Design the front part of a two-part piston for a 12 mm bore air cylinder, 20,000 a year. It covers a magnet, carries a guide ring and passes side load to it. Distances run rearward from the rod's shoulder.
- Rod: shoulder 5.97 mm wide at 0; seat 4.18 mm wide behind it
- Rear part: a hub 5.9 mm wide whose end lies at 2.6 mm, with a disc behind it at 5.8 mm. A 1,000 N clamp must go through the hub
- Ring magnet on the hub: 8 mm outside, from 2.8 to 5.8 mm
- Guide ring: 10 mm bore, 11.95 mm outside, 2.5 mm wide, held between this part and the disc; 18 N sideways
- In front: a polyurethane buffer, 10.8 mm wide, pressing with up to 500 N
- This part must never touch the bore

The clamp and the guide ring settle the shape: a thick web with a thin skirt behind it. The web is 2.6 mm thick between the rod's shoulder and the hub. Its 4.2 mm bore sits on the rod. At 1,000 N the shoulder presses with about 88 MPa, which 6061-T6 carries.

The skirt is 10 mm outside and 8.2 mm inside, so it clears the magnet by 0.1 mm a side. It ends 0.1 mm short of the disc, so the clamping force can't go through it. The guide ring gets 2.6 mm of room on the skirt, 0.1 mm more than its width.

The front rim is 11.6 mm across. That backs the whole buffer and leaves 0.2 mm a side to the bore, which the ring's play and wear may use up only in part. The part is turned from bar, with the skirt, pocket and bore in one chucking, because any error between them would tilt or offset the piston.

The part in OpenSCAD (millimetres):

```openscad
// Front piston half. Clamped against the rod's shoulder; side loads go from the rod through its skirt into the guide ring.
//
// z = 0 is the pocket's floor, where the hub's end bears; +z runs forward, to the rod's shoulder at z = 2.6.

$fn = 96;

BORE = 12;
// backs the buffer, and stays clear of the bore as the guide ring wears
PISTON_D = BORE - 0.4;
PISTON_BREAK = 0.3;
FACE_BREAK = 0.1;
MAGNET_OD = 8;
MAGNET_T = 3;
HUB_L = MAGNET_T + 0.2;
PISTON_BORE = 4.2;  // 4.2 H7 in both halves, on the rod's seat
BORE_BREAK = 0.2;
WEB_T = 2.6;
CUP_D = MAGNET_OD + 0.2;
CUP_DEPTH = HUB_L - 0.1;
GUIDE_ID = 10;
GUIDE_W = 2.5;
GUIDE_ROOM = GUIDE_W + 0.1;

flange = GUIDE_ROOM - HUB_L;

module half() {
    rotate_extrude()
        polygon([
            // cup
            [PISTON_BORE / 2, 0],
            [CUP_D / 2, 0],
            [CUP_D / 2, -CUP_DEPTH + BORE_BREAK],
            [CUP_D / 2 + BORE_BREAK, -CUP_DEPTH],
            // skirt, inside the guide ring
            [GUIDE_ID / 2 - BORE_BREAK, -CUP_DEPTH],
            [GUIDE_ID / 2, -CUP_DEPTH + BORE_BREAK],
            [GUIDE_ID / 2, flange],
            // flange
            [PISTON_D / 2 - FACE_BREAK, flange],
            [PISTON_D / 2, flange + FACE_BREAK],
            [PISTON_D / 2, WEB_T - PISTON_BREAK],
            [PISTON_D / 2 - PISTON_BREAK, WEB_T],
            // bore
            [PISTON_BORE / 2 + BORE_BREAK, WEB_T],
            [PISTON_BORE / 2, WEB_T - BORE_BREAK]
        ]);
}

half();
```
